The middle section of a small splash-proof steering servo carries its motor, angle sensor and gear pins between two covers, which four 1.4 mm screws clamp to it at heights 0 and 14.7 mm; 200,000 are needed a year. Measured from the output axis and the lower joint, the motor (10 mm across, 8 mm over flats, 12 mm long, 4 mm front boss) stands at y = -14.2 with its face at 13.0, the sensor (10 mm across, 9 mm over flats, 4 mm thick, 1.5 mm shaft) at y = 0 with its face at 13.25, and steel pins of 1.2 and 1.0 mm at (0, -7.2) and (3.15, -13.2), all within 0.1 mm. The 1.2 mm pin takes 37 N from a gear 5.9 mm above its seat, its far end being held by the upper cover; the case screws stand at x = ±5.5, y = 5.5 and -19.0, a 1.4 × 3.5 mm screw with a 4 mm head holds the sensor, an 11.4 mm wide board lies at height 2.05, a lead seal needs an opening 5.4 × 2.9 mm at the lower edge of the rear wall, and the mould must open straight.

One part has to set most of the gear centres, so floor, pin sockets and motor seat are moulded together. ABS shrinks little and evenly, which helps to hold 0.1 mm. The case is a box open at the bottom, with 1.2 mm side walls and a 1.1 mm floor near the top.

The middle pin's socket is 2.95 mm deep, in a boss under the floor. Both pins press in with 0.01 mm of interference. Motor and sensor push up between ribs whose V-shaped crests stand 0.1 mm into them and crush, so normal size variation is taken up. Four of the motor's six crests bear on its flats and stop it turning. A screw boss ends 0.05 mm short of the sensor's back, so that the screw head clamps the sensor and not the boss.

Each long screw hole is cored by two pins that meet inside, since one 1.5 mm pin through the full height would bend. The lead's notch is open at the joint, so it needs no side core. A groove 0.37 mm deep in the upper face takes a 0.5 mm sealing cord.

CAD program (build123d, mm):

```python
"""Middle case. The output axis is x = y = 0; heights count from the servo's base, 3.5 mm below the lower joint."""

from collections import namedtuple
from math import radians, sqrt, tan
from build123d import *

WIDTH = 14.0
LENGTH = 27.5
CORNER = 1.0
SEAM_BREAK = 0.12
LOWER_SEAM = 3.5
UPPER_SEAM = 18.2
DECK = 24.0
WALL = 1.05
FLOOR = 1.1
DRAFT = 0.6
INNER_BLEND = 0.3
SLOPE = tan(radians(DRAFT))
SPAN = LENGTH - WIDTH  # between the centres of the two round ends of the inside
CASE_Y, REAR = -SPAN / 2, WIDTH / 2
FLARE = (UPPER_SEAM - LOWER_SEAM) * SLOPE  # draft makes the middle case this much wider, a side, at its open end
ROOM_R = WIDTH / 2 - WALL  # the inside at both seams
GEAR_FLOOR = UPPER_SEAM - 0.35
UNDER_FLOOR = GEAR_FLOOR - FLOOR
SCREW_INSET = 1.5
SCREW_CLEAR, SCREW_PILOT, PILOT_DEPTH = 1.5, 1.15, 4.3
SCREW_WAIST = 14.5  # where the two core pins of a screw hole meet
SCREWS = [(x * (WIDTH / 2 - SCREW_INSET), CASE_Y + y * (LENGTH / 2 - SCREW_INSET)) for x in (1, -1) for y in (1, -1)]
GROOVE_W = 0.72
GROOVE_DEPTH = 0.37
LIP_R, LIP_T, LIP_H, LEAD_IN = ROOM_R - 0.04, 1.2, 0.8, 0.3
NOTCH_W = 5.4
NOTCH_H = 2.9
FLANGE = 0.7
Mesh = namedtuple("Mesh", "module pinion wheel shift addenda centres z face")
PIN_OFFSET = 7.2
MESH_1 = Mesh(0.2, 10, 23, 0.4, (0.9, 1.3), 3.3, 19.45, 1.0)
MESH_2 = Mesh(0.25, 12, 42, 0.4, (0.95, 1.2), 6.8, 18.4, 0.8)
MESH_3 = Mesh(0.3, 12, 36, 0.35, (0.95, 1.05), PIN_OFFSET, 19.45, 1.05)
MESH_4 = Mesh(0.45, 8, 24, 0.4, (0.9, 1.0), PIN_OFFSET, 20.8, 1.7)
MESH_5 = Mesh(0.4, 9, 27, 0.2, (1.0, 0.9), PIN_OFFSET, 22.75, 3.0)
SWEEP_ROOM = 0.35
END_PLAY = 0.1
RUNNING = 0.05
BORE_BREAK = 0.1
OUTPUT_AXIS, MIDDLE_AXIS, MOTOR_AXIS = (0, 0), (0, -PIN_OFFSET), (0, -14.2)
REACH = MIDDLE_AXIS[1] - MOTOR_AXIS[1]
ALONG = (MESH_2.centres**2 - MESH_1.centres**2 + REACH**2) / (2 * REACH)
FIRST_AXIS = (sqrt(MESH_2.centres**2 - ALONG**2), MIDDLE_AXIS[1] - ALONG)
MIDDLE_PIN_D = 1.2
MIDDLE_PIN_Z = 15.4
MIDDLE_BOSS_D = 3.2
FIRST_PIN_D = 1.0
FIRST_PIN_Z = 17.0
FIRST_BOSS_D = 2.2
PRESS = 0.01
SOCKET_PLAY = 0.02
SECOND_HUB = (MESH_2.z, MESH_4.z - END_PLAY / 2)
THIRD_HUB = (MESH_3.z, MESH_5.z - END_PLAY / 2)
BOSS_TOP, MIDDLE_BOSS_TOP = THIRD_HUB[0] - END_PLAY / 2, SECOND_HUB[0] - END_PLAY / 2
SHAFT_BOSS, SHAFT_BOSS_D = (0, 0.4), 3.7  # set back from the second wheel
GATE_POST, GATE_POST_D = (-3.0, -14.2), 1.6  # on the gear floor, clear of all wheels
MOTOR_D = 10.0
MOTOR_FLATS = 8.0
MOTOR_FACE = 16.5
MOTOR_PAD_D = 7.6
MOTOR_BOSS_D = 4.0
MOTOR_BOSS_H = 0.7
PINION_PASS = 3.0
STACK_PLAY = 0.25
POT_D = 10.0
POT_FLATS = 9.0
POT_H = 4.0
POT_SHAFT_D = 1.5
POT_SCREW = (3.4, -5.3)
POT_BOSS_D = 3.0
POT_CLAMP = 0.05
RIB_T, RIB_LEAD, POT_RIB_Y, MOTOR_RIB_X, PARTITION_Z = 1.2, 1.2, 1.4, 1.8, 11.3
CRUSH, LAND_PLAY, CREST_LEAD, MOTOR_CREST_Z, POT_CREST_Z = 0.1, 0.08, 0.6, 12.6, 14.4  # crests stand this far into what they grip, and crush
RIB_END = ROOM_R + WALL / 3  # ribs run this far into the side walls
PARTITION_Y = MOTOR_AXIS[1] + MOTOR_D / 2 + 0.2 + RIB_T / 2
BOARD_Z = 5.55
BOARD_T = 0.8
BOARD_R = 5.7
BOARD_REAR = 4.1
BOARD_LEDGE = 0.6
BOARD_SHOULDER = (4.7, -7.65)  # inner corner of the two notches that lie against the partition's legs


def level(z):
    return Plane.XY.offset(z)


def pinion_tip(mesh):
    return mesh.module * (mesh.pinion / 2 + mesh.shift + mesh.addenda[0])


def inside(radius, z):
    """The round-ended outline that rooms, lips and seal grooves follow."""
    with BuildSketch(level(z), mode=Mode.PRIVATE) as outline:
        with Locations((0, CASE_Y)):
            SlotCenterToCenter(SPAN, 2 * radius, rotation=90)
    return outline.sketch


def band(inner, outer, z):
    return inside(outer, z) - inside(inner, z)


def outside(z, more=0.0):
    with BuildSketch(level(z), mode=Mode.PRIVATE) as outline:
        with Locations((0, CASE_Y)):
            RectangleRounded(WIDTH + 2 * more, LENGTH + 2 * more, CORNER + more)
    return outline.sketch


def discs(places, d, z):
    with BuildSketch(level(z), mode=Mode.PRIVATE) as outline:
        with Locations(*places):
            Circle(d / 2)
    return outline.sketch


def rim(part, axis, d, z):
    """The circular edges of diameter d about an axis, at height z."""
    return part.edges().filter_by(GeomType.CIRCLE).filter_by(lambda e: abs(e.radius - d / 2) < 0.02 and (e.arc_center - Vector(*axis, z)).length < 0.01)


def room(outline, height, blend):
    """The drafted space that a core leaves, rounded at its far end."""
    with BuildPart(mode=Mode.PRIVATE) as part:
        extrude(outline, height, taper=DRAFT)
        fillet(part.edges().group_by(Axis.Z)[-1 if height > 0 else 0], blend)
    return part.part


def notch(y, more=0.0, lower=0.0):
    """The outline of the lead's notch in the rear wall, open toward the bottom cover."""
    with BuildSketch(Plane.XZ.offset(-y), mode=Mode.PRIVATE) as outline:
        with Locations((0, LOWER_SEAM - lower)):
            Rectangle(NOTCH_W + 2 * more, NOTCH_H + more + lower, align=(Align.CENTER, Align.MIN))
        fillet(outline.vertices().group_by(Axis.Y)[-1], FLANGE + more)
    return outline.sketch


def rib(x0, x1, y, z):
    """A drafted rib across the room that hangs from the gear floor down to z."""
    with BuildPart(mode=Mode.PRIVATE) as part:
        with BuildSketch(level(z)):
            with Locations(((x0 + x1) / 2, y)):
                Rectangle(abs(x1 - x0), RIB_T)
        extrude(amount=UNDER_FLOOR + FLOOR / 4 - z, taper=-DRAFT)
    return part.part


def crest(tip, foot, z, top):
    """A crush rib of V section that points to -x. It stands from z, where it leads in, to top."""
    with BuildPart(mode=Mode.PRIVATE) as part:
        with BuildSketch(level(z)):
            Polygon((tip, 0), (foot, tip - foot), (foot, foot - tip), align=None)
        extrude(amount=top - z)
        with BuildSketch(Plane.XZ):
            Polygon((tip, z), (foot, z), (tip, z + CREST_LEAD), align=None)
        extrude(amount=RIB_T, both=True, mode=Mode.SUBTRACT)
    return part.part


def grip_rib(seat, root, z, crest_z):
    """A rib along +x from the gear floor down to z. Its land guides what reaches out to seat, and its crest grips it."""
    land = seat + LAND_PLAY
    with BuildPart(mode=Mode.PRIVATE) as part:
        add(rib(seat - LEAD_IN, root, 0, z))
        with BuildSketch(Plane.XZ):
            Polygon((0, UPPER_SEAM), (0, z), (land + LEAD_IN, z), (land, z + RIB_LEAD), (land, UPPER_SEAM), align=None)
        extrude(amount=RIB_T, both=True, mode=Mode.SUBTRACT)
        add(crest(seat - CRUSH, land + CRUSH, crest_z, UNDER_FLOOR + FLOOR / 4))
    return part.part


with BuildPart() as case:
    extrude(outside(LOWER_SEAM, FLARE), UPPER_SEAM - LOWER_SEAM, taper=DRAFT)
    chamfer(case.edges().group_by(Axis.Z)[0], SEAM_BREAK)
    add(room(inside(ROOM_R, LOWER_SEAM), UNDER_FLOOR - LOWER_SEAM, INNER_BLEND), mode=Mode.SUBTRACT)

    # Gear floor: a locating lip at each end, the seal's groove, thrust bosses and the gate's post
    with BuildPart(mode=Mode.PRIVATE) as lip:
        extrude(inside(LIP_R, UPPER_SEAM), LIP_H)
        chamfer(lip.edges().group_by(Axis.Z)[-1], LEAD_IN)
        with Locations((0, CASE_Y, UPPER_SEAM)):  # the wheels pass between the two ends
            Box(WIDTH, SPAN + 1, 2 * LIP_H, mode=Mode.SUBTRACT)
    add(lip.part)
    extrude(inside(LIP_R - LIP_T, GEAR_FLOOR), DECK - GEAR_FLOOR, mode=Mode.SUBTRACT)
    extrude(discs([FIRST_AXIS], 2 * (pinion_tip(MESH_2) + SWEEP_ROOM), GEAR_FLOOR), DECK - GEAR_FLOOR, mode=Mode.SUBTRACT)  # the first gear's pinion turns here
    extrude(band(LIP_R, LIP_R + GROOVE_W, UPPER_SEAM - GROOVE_DEPTH), GROOVE_DEPTH, dir=(0, 0, 1), mode=Mode.SUBTRACT)
    for place, d, top in ((SHAFT_BOSS, SHAFT_BOSS_D, BOSS_TOP), (GATE_POST, GATE_POST_D, BOSS_TOP), (MIDDLE_AXIS, MIDDLE_BOSS_D, MIDDLE_BOSS_TOP), (FIRST_AXIS, FIRST_BOSS_D, UPPER_SEAM)):
        extrude(discs([place], d, GEAR_FLOOR), top - GEAR_FLOOR, taper=DRAFT)

    # Motor seat: a pad for its face, a partition, two ribs on each flat of the can, which keep it from turning, and one on each round side
    extrude(discs([MOTOR_AXIS], MOTOR_PAD_D, MOTOR_FACE), UNDER_FLOOR - MOTOR_FACE)
    add(rib(-RIB_END, RIB_END, PARTITION_Y, PARTITION_Z))
    with Locations(MOTOR_AXIS):
        with PolarLocations(0, 2, start_angle=90):
            with Locations((0, MOTOR_RIB_X), (0, -MOTOR_RIB_X)):
                add(grip_rib(MOTOR_FLATS / 2, MOTOR_D / 2 + LEAD_IN, PARTITION_Z, MOTOR_CREST_Z))
        with PolarLocations(0, 2):
            add(grip_rib(MOTOR_D / 2, RIB_END, PARTITION_Z, MOTOR_CREST_Z))

    # Ribs that grip the potentiometer by its flats and round ends
    pot_z = UNDER_FLOOR - POT_H - 0.2
    with PolarLocations(0, 2):
        with Locations((0, POT_RIB_Y), (0, -POT_RIB_Y)):
            add(grip_rib(POT_FLATS / 2, ROOM_R + 0.1, pot_z, POT_CREST_Z))
    with PolarLocations(0, 2, start_angle=90):
        add(grip_rib(POT_D / 2, RIB_END, pot_z, POT_CREST_Z))

    # The boss of the screw whose head clamps the potentiometer to the floor; it joins the side wall
    boss_z = UNDER_FLOOR - POT_H + POT_CLAMP
    with BuildPart(mode=Mode.PRIVATE) as boss:
        with BuildSketch(level(boss_z)):
            with Locations(POT_SCREW):
                Circle(POT_BOSS_D / 2)
                Rectangle(RIB_END - POT_SCREW[0], POT_BOSS_D, align=(Align.MIN, Align.CENTER))
        extrude(amount=POT_H, taper=-DRAFT)
        extrude(discs([OUTPUT_AXIS], POT_D + 2 * LAND_PLAY, boss_z + POT_H), -POT_H, taper=-DRAFT, mode=Mode.SUBTRACT)
    add(boss.part)
    extrude(discs([POT_SCREW], SCREW_PILOT, boss_z), PILOT_DEPTH, taper=DRAFT, mode=Mode.SUBTRACT)
    extrude(discs([POT_SCREW], SCREW_CLEAR, boss_z), LEAD_IN, taper=45, mode=Mode.SUBTRACT)

    # Ribs that hold the board down, and the partition's legs that hold it back
    for side in (1, -1):
        for y in (POT_RIB_Y, PARTITION_Y + RIB_T - 0.2):
            add(rib(side * (BOARD_R - BOARD_LEDGE), side * RIB_END, y, BOARD_Z + BOARD_T + STACK_PLAY))
        add(rib(side * (BOARD_SHOULDER[0] + 0.35), side * RIB_END, PARTITION_Y, BOARD_Z - 0.5))

    # Pin sockets, bores, screw holes and the lead's notch
    extrude(discs([MIDDLE_AXIS], MIDDLE_BOSS_D, MIDDLE_PIN_Z - FLOOR), GEAR_FLOOR - MIDDLE_PIN_Z + FLOOR / 2, taper=-DRAFT)
    for axis, d, z, top in ((MIDDLE_AXIS, MIDDLE_PIN_D, MIDDLE_PIN_Z, MIDDLE_BOSS_TOP), (FIRST_AXIS, FIRST_PIN_D, FIRST_PIN_Z, UPPER_SEAM)):
        extrude(discs([axis], d - PRESS, z), DECK - z, mode=Mode.SUBTRACT)
        chamfer(rim(case, axis, d - PRESS, top), BORE_BREAK)
    extrude(discs([OUTPUT_AXIS], POT_SHAFT_D + RUNNING, UNDER_FLOOR), DECK - UNDER_FLOOR, mode=Mode.SUBTRACT)
    chamfer(rim(case, OUTPUT_AXIS, POT_SHAFT_D + RUNNING, UNDER_FLOOR), LEAD_IN)
    extrude(discs([MOTOR_AXIS], MOTOR_BOSS_D + SOCKET_PLAY, MOTOR_FACE), MOTOR_BOSS_H + END_PLAY, mode=Mode.SUBTRACT)
    extrude(discs([MOTOR_AXIS], PINION_PASS, MOTOR_FACE), UPPER_SEAM - MOTOR_FACE, mode=Mode.SUBTRACT)
    for z in (LOWER_SEAM, UPPER_SEAM):
        extrude(discs(SCREWS, SCREW_CLEAR, SCREW_WAIST), z - SCREW_WAIST, taper=-DRAFT, mode=Mode.SUBTRACT)
    extrude(notch(BOARD_REAR), REAR, dir=(0, 1, 0), mode=Mode.SUBTRACT)

result = case.part
```
